Six push switches on a circuit board have to be worked through the front of a pool robot's console.

Datum: the board's top face, below the middle of the switch row.

- Switches at x ±15, ±45 and ±75, with their buttons' tops 5.3 mm above the board.
- The front panel's inner face is at 14.9 mm and its outer face at 17.4 mm. It has a 16.6 mm hole over each switch.
- A display module starts 18 mm above the row's centre line.
- A screw holds the board at x 0, 8 mm below the row's centre line. Its head is 5.5 mm across and stands 2.4 mm above the board.
- The keys must be easy to find with wet fingers, return by themselves, and keep splashes from running straight through the holes.
- No screws or glue: the part is held when the console is closed.
- Sun and chlorinated water.
- 2,000 sets of six keys a year.

One sheet with all six keys closes every hole and leaves a single piece to fit. Silicone supplies the spring, and it withstands sun and chlorine.

The web is 174 x 24 mm and 1.5 mm thick, and lies against the panel's inner face. It ends 12 mm from the row's centre line, clear of the display. Each key is 16 mm across, with 0.3 mm of room in its hole, and stands 2 mm proud of the panel so a finger finds it.

Under each key a plunger, 5 to 6 mm thick, ends 5.7 mm above the board, 0.4 mm short of the switch button. Ending exactly at the button would save this dead travel, but leave no room for tolerance: a plunger moulded 0.2 mm too long could hold its switch pressed.

Ten feet of 4.4 mm stand on the board, two in each gap between neighbouring keys, and all but one of them 7 mm from the centre line. There they hold the web up against the panel, so pressing one key does not sink the sheet onto its neighbour. With feet at x 0 and ±60 only, nothing would hold it up at x ±30. Four more feet, at x ±84 and 9 mm either side of the centre line, hold up the sheet's ends. Without them the outer keys would hang from one side only.

The odd one is the lower foot at x 0. At 7 mm it would come down on the board screw's head, and be 2.4 mm too long for that place. It stands 2 mm below the centre line, where it clears the head by over 1 mm. Nothing is undercut, so the pad is pressed in a simple two-part mould.

The part in build123d (millimetres):

```python
"""Keypad. Six soft keys on a web under the console's front panel.

The brief's datum lies at (0, 22, 21.6) here, and z points out through the panel.
"""

import math
from build123d import *

DRAFT = 1
BOARD_T = 1.6
CONSOLE_H = (6, 22, 39)
KEYS = [(-75 + 30 * k, 22) for k in range(6)]
CONSOLE_BOARD_H = 20
TOP = Plane.XY
SIDE = Plane.XZ


def rect(u0, u1, v0, v1, r=0):
    return [(u0, v0, r), (u1, v0, r), (u1, v1, r), (u0, v1, r)]


def corners(outline):
    """Each corner with its radius and the directions in which the outline comes and goes."""
    points = [Vector(p[0], p[1]) for p in outline]
    for k, p in enumerate(points):
        yield p, (*outline[k], 0)[2], (p - points[k - 1]).normalized(), (points[(k + 1) % len(points)] - p).normalized()


def sketch(outline, h=0, on=TOP):
    ends, edges = [], []
    for p, r, come, go in corners(outline):
        half = math.acos(max(min(come.dot(go), 1), -1)) / 2
        ends.append((p - come * r * math.tan(half), p + (go - come).normalized() * r * (1 / math.cos(half) - 1) if r else None, p + go * r * math.tan(half)))
    for (a, middle, b), after in zip(ends, ends[1:] + ends[:1]):
        if middle is not None:
            edges.append(Edge.make_three_point_arc(a, middle, b))
        if (after[0] - b).length > 1e-6:
            edges.append(Edge.make_line(b, after[0]))
    return on.offset(h) * Face(Wire(edges))


def lean(depth, draft=DRAFT):
    return abs(depth) * math.tan(math.radians(draft))


def turned(profile, at=(0, 0), on=TOP):
    """A profile of (radius, height) revolved about the plane's normal."""
    return on * (Pos(*at) * Solid.revolve(sketch(profile, 0, SIDE), 360, Axis.Z))


def peg(at, d, h0, h1, draft=0, on=TOP):
    return turned([(0, h0), (d / 2, h0), (d / 2 - lean(h1 - h0, draft), h1), (0, h1)], at, on)


under, tip = CONSOLE_H[2] - 2.5, CONSOLE_BOARD_H + BOARD_T + 5.3 + 0.4  # the plungers end 0.4 short of the buttons
feet = [((a[0] + b[0]) / 2, a[1] + v) for a, b in zip(KEYS, KEYS[1:]) for v in (-7 if a[0] + b[0] else -2, 7)]  # at x 0 the lower one clears a board screw
feet += [(x, KEYS[0][1] + v) for x in (-84, 84) for v in (-9, 9)]  # under the web's ends
with BuildPart() as pad:
    extrude(sketch(rect(KEYS[0][0] - 12, KEYS[-1][0] + 12, KEYS[0][1] - 12, KEYS[0][1] + 12, 4), under - 1.5), 1.5)
    add([turned([(0, tip), (2.5, tip), (3, under - 1), (8, under - 1), (7.8, under + 4.5, 1.5), (0, under + 4.5)], at) for at in KEYS])
    add([peg(at, 4.4, under - 1, CONSOLE_BOARD_H + BOARD_T, 2) for at in feet])  # feet on the board

result = pad.part
```
